The kit's four uprights are cut from 3 mm sheet and would rock front to back on their own. This piece stands across each one at its foot and steadies it.

Take the upright's middle at floor level as datum. The upright has a notch there, 2.96 mm wide and 6 high, open at the bottom, and is lowered onto this piece from above. The floor is 3 mm thick and can be slotted to suit. The shallowest floor is 38 mm front to back, centred on the upright. On two others the slot of a corner leg begins 10.5 mm behind the datum and 2 mm to one side. The leg's tab, locked by a peg, stands 5.5 mm above the floor there.

The hardest regular push is 0.74 N on a button 51 mm up. Pupils assemble it dry, by hand. 12,000 a year.

A push of 0.74 N at 51 mm is 38 N mm. On a base 30 mm long, 15 to each side of the upright, that becomes 2.5 N at the end, and the base still fits the 38 mm floor. Its back end runs past the corner leg's tab, and the 3 mm sheet, 1.5 to each side of the datum, clears that tab by 0.5 mm.

The piece is laser-cut from 3 mm plywood, 12 mm high. A slot 2.96 wide comes down 6 mm from its top to meet the upright's 6 mm notch, so both end level on the floor and grip each other's faces. The sides slope in to 13 mm at the top, since the load is at the base.

One tab, 14.04 long and 3 deep, holds it in the floor. A tab as long as the base would run past the corner leg's slot with only 0.5 mm of wood between them. At 14 it ends 3.5 mm short of that slot. Its 0.04 mm of extra length gives a thumb fit.

The part in build123d (millimetres):

```python
"""Cross plate, drawn lying flat: x runs front to back from the upright's middle, y is the height above the floor, and the sheet's thickness runs from z = 0 to T."""

from build123d import *

T = 3.0  # set to the measured thickness of each batch of sheet
GRIP = 0.04  # a tab or peg is so much longer than its slot, so that a thumb seats it
SLOT = T - GRIP  # width of the slots and laps that hold a post upright
TAB, TAB_PITCH = 7, 23
CROSS_TAB = 14  # a cross plate's one middle tab, which stays a sheet's thickness from the corner leg's slot
HALF_LAP = 6
CROSS_TOP = 13
FOOT = (TAB_PITCH + TAB + GRIP) / 2


def mirrored(half):
    return half + [(-x, *rest) for x, *rest in reversed(half) if x]


def outline(corners):
    """A face through corners (x, y) or (x, y, radius)."""
    with BuildSketch() as shape:
        Polygon(*[c[:2] for c in corners], align=None)
        for x, y, *radius in corners:
            if radius:
                fillet(shape.vertices().sort_by_distance((x, y, 0))[0], radius[0])
    return shape.sketch


tab = (CROSS_TAB + GRIP) / 2
with BuildPart() as plate:
    extrude(outline(mirrored([(tab, -T, 0.5), (tab, 0), (FOOT, 0), (CROSS_TOP / 2, 2 * HALF_LAP, 1), (SLOT / 2, 2 * HALF_LAP), (SLOT / 2, HALF_LAP)])), amount=T)

result = plate.part
```
